- Joins a plastic hood to the top of a robot, with no fastener visible from outside.
- The hood is a 3 mm ABS shell, 64 high, standing on a flat 3 mm ABS top. Its ceiling is flat and level inside and may not be pierced.
- Two posts per hood, on its centre line, 60 ahead of and 60 behind its middle; 600 a year.
- Under each post the top has a 6 mm hole, which a screwdriver reaches from below.
- Loads: someone leans on the hood, 200 N on one post; or lifts the robot's top by it, 100 N upward.
- The nearest part beside a post is over 20 mm from its axis.
- Dry inside; the hood comes off for repairs a few times in its life.

The post can only be bonded to the ceiling and screwed from below. ABS rod bonds to the ABS hood, and a piece sawn square and drilled once needs no tool of its own.

Its length is the hood's inside height less a bond line: 64 − 3 − 0.1 = 60.9 mm. The hood's rim and the posts then bear on the top together.

A 16 mm rod gives 201 mm² of bond, so a 100 N pull loads it with 0.5 MPa. Leaning with 200 N makes about 1 MPa in the drilled end.

The 3.7 mm hole is 20 deep. A 4.8 x 19 tapping screw passes the 3 mm top and has 16 mm of thread in the post, enough to be undone a few times. The hole stops well short of the bonded end, which stays whole.

CAD program (build123d, mm):

```python
"""Neck post."""

import math
from build123d import *

WALL = 3
GLUE = 0.1
NECK_H = 64
POST_ROD_D = 16
PILOT = 3.7  # for tapping screws 4.8
UP = (Align.CENTER, Align.CENTER, Align.MIN)


def tan(degrees):
    return math.tan(math.radians(degrees))


NECK_POST_L = NECK_H - WALL - GLUE
length = NECK_POST_L
mitre = 0

with BuildPart() as post:
    Cylinder(POST_ROD_D / 2, length + 2, align=UP)
    split(bisect_by=Plane((0, 0, length), z_dir=(0, -tan(mitre), 1)), keep=Keep.BOTTOM)
    Hole(PILOT / 2, 20)

result = post.part
```
